Ahead of each drive wheel, the robot's side panel leaves an open arch through which one sees the chassis and the bumper's feet. Please close it with something that survives boots and trolleys.

Coordinates are x forward from the axle and z up from the floor, in mm. The panel's edge runs through (231, 172), (183, 239) and (168, 262). Behind the arch stands the chassis wall. It offers M5 threads at (125, 130) and (125, 225), and below z 160 it ends at x 160. The tyre's inner face turns 13 mm outside this wall. The hub's cover turns nearer, 9.5 mm outside it, within 129 mm of the axle, which lies at z 215. Keep 90 mm above the floor.

Expect 100 N from a boot on the front edge, road dirt and wet cleaning. 200 pieces a year; our tumbler takes parts up to 300 mm.

A flat steel plate is enough, 2 mm thick, in S235. It is laser-cut, tumbled and powder coated. At 131 × 158 mm it fits the tumbler, which breaks all its edges at once.

The front follows the panel's edge point by point, so hardly any gap shows. The bottom lies at z 104. The rear edge, at x 100, is out of sight behind the tyre.

Below z 160 the plate stands free for 71 mm beyond x 160. Even if this strip, 56 mm high, carried a boot's 100 N alone, its 7.1 N m would give about 190 MPa, still below S235's yield of 235 MPa.

Two 5.5 mm holes take the M5 screws. With low button heads, plate and screw stand about 5 mm off the wall, so the tyre clears them by 8 mm. The hub's cover passes over the upper screw, 125 mm from the axle, and clears its head by about 4.5 mm. Corners are rounded to 6 mm.

CAD program (build123d, mm):

```python
"""Guard. It fills the side panel's arch ahead of the wheel. Drawn flat: x runs forward from the axle, y up from the floor, and z through the plate."""

from build123d import *

CLEAR = {3: 3.4, 4: 4.5, 5: 5.5, 6: 6.6, 8: 9, 10: 11}
TRAY_Z = 104
GUARD_T, GUARD_BACK = 2, 100
GUARD_SCREWS = [(125, 130), (125, 225)]
SILL_Z = 190
ARCH = [(231, 172), (183, 239), (168, 262), (-100, 262), (-150, SILL_Z)]
HIGH = (Align.CENTER, Align.CENTER, Align.MAX)
UP = (0, 0, 1)
AHEAD = (1, 0, 0)
LEFT = (0, 1, 0)


def at(point, z=UP, x=None):
    """A place at this point whose z and x point the given ways."""
    return Plane(point, x_dir=x or (LEFT if abs(z[0]) > 0.9 else AHEAD), z_dir=z).location


def outline(points, plane=Plane.XY, radius=0):
    with BuildSketch(plane) as sketch:
        turn = sum(a[0] * b[1] - a[1] * b[0] for a, b in zip(points, [*points[1:], points[0]]))
        Polygon(*(points if turn > 0 else points[::-1]), align=None)
        if radius:
            fillet(sketch.vertices(), radius)
    return sketch.sketch


def drill(d, depth, places):
    with Locations(*places):
        Cylinder(d / 2, depth, align=HIGH, mode=Mode.SUBTRACT)


with BuildPart() as guard:
    extrude(outline([(GUARD_BACK, TRAY_Z), (ARCH[0][0], TRAY_Z), *ARCH[:3], (GUARD_BACK, ARCH[2][1])], radius=6), amount=GUARD_T)
    drill(CLEAR[5], GUARD_T, [at((x, z, GUARD_T)) for x, z in GUARD_SCREWS])

result = guard.part
```
